This part is the insulating wall of a vacuum capacitor, between a grounded end and a live terminal. Datum: the joint with the grounded end, z = 0, positive toward the terminal.

- At z = 0 it joins a borosilicate glass ring, 52 mm bore and 57.4 mm outside.
- At z = 39.5 it joins a second such ring, 37.4 mm bore and 42.8 mm outside, round the live terminal's skirt.
- An electrode stack 52.5 mm across is already fixed to the terminal and must pass in through the grounded end.
- The terminal stud needs a clip on it, so nothing may reach beyond z = 43.5.
- Hold 7.5 kV peak along the outside in air, over at least 40 mm of surface.
- 1 bar outside, 1e-6 mbar inside; it must be pumped out and sealed through this part.
- Reach from the axis: 45 mm.
- 1,500 a year, with little money for tooling.

Both neighbours are borosilicate glass, so I use the same, borosilicate 3.3, and shape it from tube on a glass lathe. A ceramic wall would need ground and metallised ends.

The mouth has a 53.6 mm bore, which passes the 52.5 mm stack. Above it the bulb widens to 66.7 mm, about 5 mm clear of the stack all round. With 2 mm walls the air puts only 0.1 × 33 / 2 = 1.7 MPa of compression in it. Shoulders are well rounded, 7 mm near the mouth and 9 mm at the far end.

At z = 43 the end turns in and then back down to the second ring. This puts the seal in a well and keeps more than 45 mm of glass between the metals.

The exhaust tube sits on the side near the mouth, leaning 15°. Melted shut, its tip reaches 40.4 mm from the axis, inside the limit but the most exposed point.

The model, in FreeCAD:

```python
"""Envelope. The bulb, with its folded end and the exhaust tip as melted shut."""

import math

import FreeCAD as App
import Part
from FreeCAD import Vector

SEAM_AT = 32.5
PLATE_AT = 54.5
GLASS_END = 75.5
MOUTH_D = 53.6
SKIRT_H = 16.5
LIP_D = 39
SEAL_L = 3
GLASS_D, GLASS_T, HIP_R, FOLD_R = 66.7, 2, 7, 9
TIP_AT, TIP_H, TIP_ANGLE, TIP_LEAN = 39, 10.3, -65, 15
COLLAR_OUT = 1.9
COLLAR_H = 4
GLASS_R, GLASS_H, LIP_AT = GLASS_D / 2, GLASS_END - SEAM_AT, PLATE_AT + SKIRT_H - SEAL_L
FOLD_AT = LIP_AT + COLLAR_H - SEAM_AT
BULB = [(0, 0), (MOUTH_D / 2 + COLLAR_OUT, 0), (GLASS_R, 1.8, HIP_R), (GLASS_R, GLASS_H, FOLD_R), (LIP_D / 2 + 0.5, GLASS_H, 4),
        (LIP_D / 2 - 0.5, FOLD_AT), (0, FOLD_AT)]
BULB_ROOM = [(0, -1), (MOUTH_D / 2, -1), (MOUTH_D / 2, 1.3, 1.5), (GLASS_R - GLASS_T, 3.3, HIP_R - GLASS_T),
             (GLASS_R - GLASS_T, GLASS_H - GLASS_T, FOLD_R - GLASS_T),
             (LIP_D / 2 + 1.5, GLASS_H - GLASS_T, 1.4), (LIP_D / 2 + 1.5, FOLD_AT), (0, FOLD_AT)]
TIP = [(0, 0), (4.8, 0), (2.9, 4.5, 6), (1.6, TIP_H, 1.6), (0, TIP_H)]
TIP_ROOM = [(0, -1), (3, -1), (1.3, 4.5, 6), (0.8, TIP_H - 3.5, 0.8), (0, TIP_H - 3.5)]
TIP_PLACE = (App.Placement(Vector(0, 0, 0), App.Rotation(Vector(0, 0, 1), TIP_ANGLE))
             * App.Placement(Vector(GLASS_R - GLASS_T - 1, 0, TIP_AT - SEAM_AT),
                             App.Rotation(Vector(0, 1, 0), 90 + TIP_LEAN)))


def line(points):
    radii = [p[2] if len(p) > 2 else 0 for p in points]
    places = [Vector(p[0], 0, p[1]) for p in points]
    corners = []
    for i, (at, radius) in enumerate(zip(places, radii)):
        if not radius:
            corners.append([at])
            continue
        back = (places[i - 1] - at).normalize()
        ahead = (places[(i + 1) % len(places)] - at).normalize()
        half = back.getAngle(ahead) / 2
        reach = radius / math.tan(half)
        middle = at + (back + ahead).normalize() * (radius / math.sin(half) - radius)
        corners.append([at + back * reach, middle, at + ahead * reach])

    edges = []
    for corner, following in zip(corners, corners[1:] + corners[:1]):
        if len(corner) == 3:
            edges.append(Part.Arc(*corner).toShape())
        edges.append(Part.LineSegment(corner[-1], following[0]).toShape())
    return Part.Wire(edges)


def revolved(points):
    return Part.Face(line(points)).revolve(Vector(0, 0, 0), Vector(0, 0, 1), 360)


tip = revolved(TIP).transformed(TIP_PLACE.toMatrix())
tip_room = revolved(TIP_ROOM).transformed(TIP_PLACE.toMatrix())

envelope = revolved(BULB).fuse(tip).removeSplitter()
envelope = envelope.cut(revolved(BULB_ROOM)).cut(tip_room)

result = envelope.removeSplitter()
Part.show(result)
```
